- Moves 1.3 litres of water a second through the jet tube of a spa robot, at 4200 rpm in one direction, clockwise as seen from the tube's outlet.
- Datum: the shoulder of the driving stem, on the axis; heights run with the flow.
- Stem: 7 mm across, 8 mm high, with a flat 2.6 mm from the axis.
- A fixed 3 mm pin runs on through the middle, beyond the stem.
- Tube: bore 34.7 mm at the shoulder, 34.3 mm at 11.5 mm.
- The tube's fixed hub stands across the axis at 11.9 mm.
- Torque: 32 mN m in use, 50 mN m at most.
- Fine sand, chlorine or bromine, up to 40 °C.
- Yearly need: 30,000.

Flow sets the pitch. Between a hub of 11.6 mm and blade tips at 33.2 mm lie 760 mm². At 70 turns a second, a pitch of 34 mm gives 1.8 litres a second without slip, so 1.3 asks for a little under three quarters of that.

Three blades sweep 95° each, 285° together. None covers the next, so two mould halves part along the axis without slides. A hub that narrows by 0.7° with the flow over its whole height would hold the stem-side half under the blades by an undercut of up to 0.12 mm. So the hub narrows with the flow only above the blades; below them it narrows by 0.7° toward the stem, to 11.0 mm at its foot. In the 25° between two blades the parting slants from the end of one down to the start of the next, and leaves a step of up to 0.25 mm on the hub. The blades are 1.5 mm thick along the axis and keep at least 0.5 mm from the tube.

The hub is 11.5 mm high and ends 0.4 mm below the fixed hub. Its flatted socket takes the torque on the stem, with play for adhesive: 0.1 mm across at its floor and 0.25 mm at its mouth. A 3.5 mm hole clears the pin.

Glass-filled PPS hardly swells in warm water, so the tip gap stays.

The model, in build123d:

```python
"""Propeller. Its blades are right-handed, with a pitch of 34 mm.
The shoulder of the driving stem lies at z = -30, and z runs with the flow."""

import math
from build123d import *

ON = "on"  # third word of a point that a smooth curve runs through; a number there rounds a corner
DRAFT = 0.7
GLUE = 0.1
PROPELLER_R = 16.6
PROPELLER_Z = (-30, -18.5)
PROPELLER_BLADES = 3
BLADE_START = 20
BLADE_SWEEP = 95
JET_PIN = (3, 32)
STEM_TOP = PROPELLER_Z[0] + 8


def tan(degrees):
    return math.tan(math.radians(degrees))


def grown(points, by):
    """The points of a closed outline, moved outward."""
    flat = [Vector(*p[:2]) for p in points]
    hand = math.copysign(1, sum(a.cross(b).Z for a, b in zip(flat, flat[1:] + flat[:1])))
    out = []
    for k, p in enumerate(points):
        a, b = (flat[k] - flat[k - 1]).normalized(), (flat[(k + 1) % len(flat)] - flat[k]).normalized()
        normal = Vector(a.Y + b.Y, -a.X - b.X) * hand
        q = flat[k] + (normal.normalized() if ON in p else normal / (1 + a.dot(b))) * by
        rounding = p[2:] if len(p) < 3 or p[2] in (ON, 0) else [max(p[2] + by * math.copysign(1, a.cross(b).Z * hand), 0.3)]
        out.append((q.X, q.Y, *rounding))
    return out


def outline(points, grow=0.0):
    """A closed wire of lines, rounded corners and smooth curves."""
    points = grown(points, grow) if grow else points
    flat = [Vector(*p[:2]) for p in points]
    edges, run = [], []
    for k in range(len(points) + 1):
        p, here = points[k % len(points)], flat[k % len(points)]
        if ON in p:
            run.append(here)
            continue
        come = go = here
        if len(p) > 2 and p[2]:
            a, b = (flat[k - 1] - here).normalized(), (flat[(k + 1) % len(flat)] - here).normalized()
            half = math.radians(a.get_angle(b)) / 2
            come, go = (here + d * (p[2] / math.tan(half)) for d in (a, b))
            middle = here + (a + b).normalized() * (p[2] / math.sin(half) - p[2])
        if run:
            edges.append(Edge.make_spline([*run, come]) if len(run) > 1 else Edge.make_line(run[0], come))
        if come != go and k < len(points):
            edges.append(Edge.make_three_point_arc(come, middle, go))
        run = [go]
    return Wire(edges)


def oblong(x0, x1, y0, y1, r=0):
    return [(x0, y0, r), (x1, y0, r), (x1, y1, r), (x0, y1, r)]


def block(x0, x1, y0, y1, z0, z1):
    return Solid.make_box(x1 - x0, y1 - y0, z1 - z0, Plane((x0, y0, z0)))


def peg(d, start, end, draft=DRAFT):
    """A round boss or core pin, d across at its start."""
    way = Vector(end) - Vector(start)
    seat = Plane(start, z_dir=way)
    return Solid.make_cone(d / 2, d / 2 - way.length * tan(draft), way.length, seat) if draft else Solid.make_cylinder(d / 2, way.length, seat)


def around(shape, count, start=0.0):
    return [shape.rotate(Axis.Z, start + 360 * k / count) for k in range(count)]


def one(shapes):
    """The result of a boolean as a single shape."""
    return Compound(list(shapes)) if isinstance(shapes, list) else shapes


def less(shape, *others):
    return one(shape.cut(*others))


def propeller_flat(grow=0.0):
    return block(2.6 + grow, 5, -5, 5, PROPELLER_Z[0], 0)


BLADE_TWIST = [(PROPELLER_Z[0] + 0.5 + (PROPELLER_Z[1] - PROPELLER_Z[0] - 2.5) * k / 4, BLADE_SWEEP * k / 4) for k in range(5)]

blade = Solid.make_loft([Rot(0, 0, turn) * (Plane.XZ * outline(oblong(4.5, PROPELLER_R, z, z + 1.5))) for z, turn in BLADE_TWIST])
# The stem-side mould half's room, up to the middle of a blade's thickness; past the blade's end the parting slants down to the start of the next
stem_side = Solid.make_loft([Rot(0, 0, turn) * (Plane.XZ * outline(oblong(4.5, PROPELLER_R, z - 20, z + 0.75))) for z, turn in [*BLADE_TWIST, (BLADE_TWIST[0][0], 360 / PROPELLER_BLADES)]], ruled=True)
with BuildPart() as propeller:
    # the hub narrows with the flow above the parting and toward the stem below it; the parting is turned by 1 degree, so that its corners lie clear of the blades' end faces
    add(less(peg(11.6, (0, 0, PROPELLER_Z[0]), (0, 0, PROPELLER_Z[1])), *around(stem_side, PROPELLER_BLADES, BLADE_START + 1)))
    add(peg(11.3, (0, 0, PROPELLER_Z[1] - 0.5), (0, 0, PROPELLER_Z[0])))
    add(around(blade, PROPELLER_BLADES, BLADE_START))
    add(less(peg(7 + GLUE, (0, 0, STEM_TOP), (0, 0, PROPELLER_Z[0] - 1), -0.55), propeller_flat(GLUE / 2)), mode=Mode.SUBTRACT)
    add(peg(JET_PIN[0] + 0.5, (0, 0, STEM_TOP), (0, 0, PROPELLER_Z[1])), mode=Mode.SUBTRACT)

result = propeller.part
```
